We need the front cover for the ball pickup of a table tennis launcher. Datum: rotor axis at x = 0, z = 0, ball centres at y = 0, column behind at +y. The rotor, 47 mm in radius between y = -4 and 7, carries 40 to 40.6 mm balls round on a 35 mm radius. Balls roll in from the front, below and around its 11 mm nose. They must leave the pockets at 35° above the right-hand horizontal and go up and left into a 44 mm bore on x = 0, which starts at z = 82. The column guides their rear half.

Its face is at y = 9, with pilot holes for 2.9 mm tapping screws at (±47, 39) and (±30.5, 74). Its trough carries the wall on round the rotor below z = 2, out to y = -21, and is open in front for the balls. A stirrer turns beyond y = -30. A jammed ball is pushed with up to 26 N. Players must see jams. 10,000 a year.

Players must see in and a jammed ball pushes hard, so this is clear polycarbonate, moulded with a 2 mm wall. The inside follows the balls: 35 plus 20.3 is 55.3, so the bell has a radius of 55.5, then narrows to the 44 mm bore. Its front wall lies at y = -22, 1.7 clear of the largest ball.

A rail on that wall peels the balls out. It runs along the exit direction, 14.5 from the axis, which leaves a track 41 wide, and it stops at y = -9, 5 mm short of the rotor. The left wall of the throat runs straight down to z = 44; with a funnel there, two balls could wedge side by side.

The mouth is an arch about 28 above the axis at the front. Its edge leans 4°, so that the mould's halves shut on each other without scraping. Four flat tabs take the screws.

CAD program (FreeCAD, mm):

```python
"""Pickup cover."""

import math
import FreeCAD as App
import Part
from FreeCAD import Vector

DRAFT = 0.6
CORE_DRAFT = 0.55
CLEAR = 3.2
ROOT_BLEND = 0.6
SHUT_OFF = 4  # the lean of an edge along which the halves of a mould shut on each other


def sin(angle):
    return math.sin(math.radians(angle))


def cos(angle):
    return math.cos(math.radians(angle))


def tan(angle):
    return math.tan(math.radians(angle))


def both(points):
    """The points and their mirror images across the middle; given as one side of an outline, they close it."""
    return [*points, *((-p[0], *p[1:]) for p in reversed(points) if p[0])]


def rect(u0, u1, v0, v1, r=0):
    return [(u0, v0, r), (u1, v0, r), (u1, v1, r), (u0, v1, r)]


COLUMN_X = 36
FACE_Y = 9
LIFT_R = 22  # for balls of 40 to 40.6 (ITTF 40+)
CHAMBER_R, ISLAND_R, EXIT = 55.5, 14.5, 35  # balls leave the rotor's circle at EXIT degrees
TROUGH_TOP = 2
THROAT_X, THROAT_Z = -21.4, 44  # the cover's left wall runs straight down to the rotor
CLEAR_WALL, TUBE_FOOT = 2, 82
TAB_X = 30.5
COVER_TAB = 74
BELL_TAB = (47, 39)
COVER_GATE = (CHAMBER_R + 2.8, TROUGH_TOP + 3)  # a pad for the mould's gate, at the pickup cover's widest place


def outline(corners, y, grow=0.0):
    """A wire across y through corners (x, z) or (x, z, radius), grown all round."""
    points = [Vector(c[0], c[1], 0) for c in corners]
    hand = math.copysign(1, sum(a.cross(b).z for a, b in zip(points, points[1:] + points[:1])))
    bends, edges = [], []
    for k, corner in enumerate(corners):
        into = (points[k] - points[k - 1]).normalize()
        out = (points[(k + 1) % len(points)] - points[k]).normalize()
        tip = points[k] + Vector(into.y + out.y, -into.x - out.x, 0) * (hand * grow / (1 + into.dot(out)))
        if len(corner) > 2 and corner[2]:
            r = max(corner[2] + grow * math.copysign(1, into.cross(out).z * hand), 0.3)
            half = math.acos(into.dot(out)) / 2
            inward = (out - into).normalize()
            bend = [tip - into * (r * math.tan(half)), tip + inward * (r * (1 / math.cos(half) - 1)), tip + out * (r * math.tan(half))]
        else:
            bend = [tip]
        bends.append([Vector(p.x, y, p.y) for p in bend])
    for bend, following in zip(bends, bends[1:] + bends[:1]):
        if len(bend) == 3:
            edges.append(Part.Arc(*bend).toShape())
        if (following[0] - bend[-1]).Length > 1e-5:
            edges.append(Part.LineSegment(bend[-1], following[0]).toShape())
    return Part.Wire(edges)


def prism(corners, start, end):
    """Extrudes an outline along y from start to end."""
    return Part.Face(outline(corners, start)).extrude(Vector(0, end - start, 0))


def drafted(corners, start, end, grow=0.0, draft=DRAFT):
    """The same with draft: the outline has its size at start and narrows toward end."""
    return Part.makeLoft([outline(corners, start, grow), outline(corners, end, grow - abs(end - start) * tan(draft))], True, True)


def middle(edge):
    return edge.valueAt(edge.getParameterByLength(edge.Length / 2))


def edges_at(part, y):
    """The edges that lie in the plane across y."""
    return [e for e in part.Edges if all(abs(p.y - y) < 1e-3 for p in [middle(e)] + [v.Point for v in e.Vertexes])]


def blend(part, r, edges):
    """Rounds those of the edges that are sharp inside corners."""
    corners = []
    for edge in edges:
        point = middle(edge)
        faces = [f for f in part.Faces if any(e.isSame(edge) for e in f.Edges)]
        normals = [f.normalAt(*f.Surface.parameter(point)) for f in (faces[0], faces[-1])]
        if normals[0].getAngle(normals[1]) > math.radians(40) and part.isInside(point + (normals[0] - normals[1]) * 0.05, 1e-6, False):
            corners.append(edge)
    return part.makeFillet(r, corners)


def exit_line(offset, x):
    """The point at x on the line that leaves the circle of that radius at EXIT degrees."""
    return (x, (offset - x * cos(EXIT)) / sin(EXIT))


def pickup_body(grow, lean=DRAFT):
    """The bell over the rotor, solid; grow 0 gives its inside."""
    bell = both([(CHAMBER_R, -30), (*exit_line(CHAMBER_R, CHAMBER_R), CHAMBER_R), (*exit_line(CHAMBER_R, LIFT_R), 25), (LIFT_R, TUBE_FOOT + 30)])
    body = drafted(bell, FACE_Y, -LIFT_R - grow, grow + 0.3, lean)
    return body.makeFillet(18 + grow, [e for e in edges_at(body, -LIFT_R - grow) if -25 < middle(e).z < TUBE_FOOT + 25])


def pickup_mouth():
    """The opening below, whose edge leans for the mould."""
    return drafted(both([(70, -40), (70, TROUGH_TOP + 0.3), (53, TROUGH_TOP + 0.3, 6), (0, 29, 30)]), FACE_Y, -30, draft=-SHUT_OFF)


room = pickup_body(0)
room = room.cut(drafted([exit_line(ISLAND_R, 10), exit_line(ISLAND_R, -35), exit_line(ISLAND_R - 1.4, -35), exit_line(ISLAND_R - 1.4, 10)], -FACE_Y, -30, draft=-DRAFT))  # front rail
room = room.cut(drafted(rect(THROAT_X - 1.5, THROAT_X, THROAT_Z, TUBE_FOOT + 30), FACE_Y, -30, draft=-CORE_DRAFT))  # left wall of the throat

# in the end that meets the lift tube; the mould parts along its leaning side
rebate = pickup_body(CLEAR_WALL / 2, SHUT_OFF).common(drafted(rect(-40, 40, TUBE_FOOT - 1.2, TUBE_FOOT + 40), FACE_Y, -30))

part = pickup_body(CLEAR_WALL)
part = part.fuse(prism(rect(1 - COLUMN_X, COLUMN_X - 1, COVER_TAB - 6, COVER_TAB + 6, 2), FACE_Y, FACE_Y - CLEAR_WALL)).removeSplitter()
x, z = BELL_TAB
part = part.fuse(prism(both([(x + 5, z - 6, 2), (x + 1.5, z + 5, 3)]), FACE_Y, FACE_Y - CLEAR_WALL)).removeSplitter()
part = part.cut(room)
part = part.cut(pickup_mouth())
part = part.cut(drafted(rect(-40, 40, TUBE_FOOT - 0.05, TUBE_FOOT + 40), FACE_Y, -30, draft=-DRAFT))
part = blend(part, ROOT_BLEND, [e for e in part.Edges if abs(middle(e).x) < 26 and 30 < middle(e).z < COVER_TAB - 5 and middle(e).y < FACE_Y - 3])
part = blend(part, ROOT_BLEND, [e for e in edges_at(part, FACE_Y - CLEAR_WALL) if middle(e).z > COVER_TAB - 7])
part = part.cut(rebate)
x, z = COVER_GATE
part = part.fuse(prism(rect(x - 1.8, x, z - 1.6, z + 1.6), FACE_Y, FACE_Y - CLEAR_WALL)).removeSplitter()
for x, z in both([BELL_TAB, (TAB_X, COVER_TAB)]):
    part = part.cut(Part.makeCylinder(CLEAR / 2, CLEAR_WALL, Vector(x, FACE_Y, z), Vector(0, -1, 0)))

result = part
Part.show(result)
```
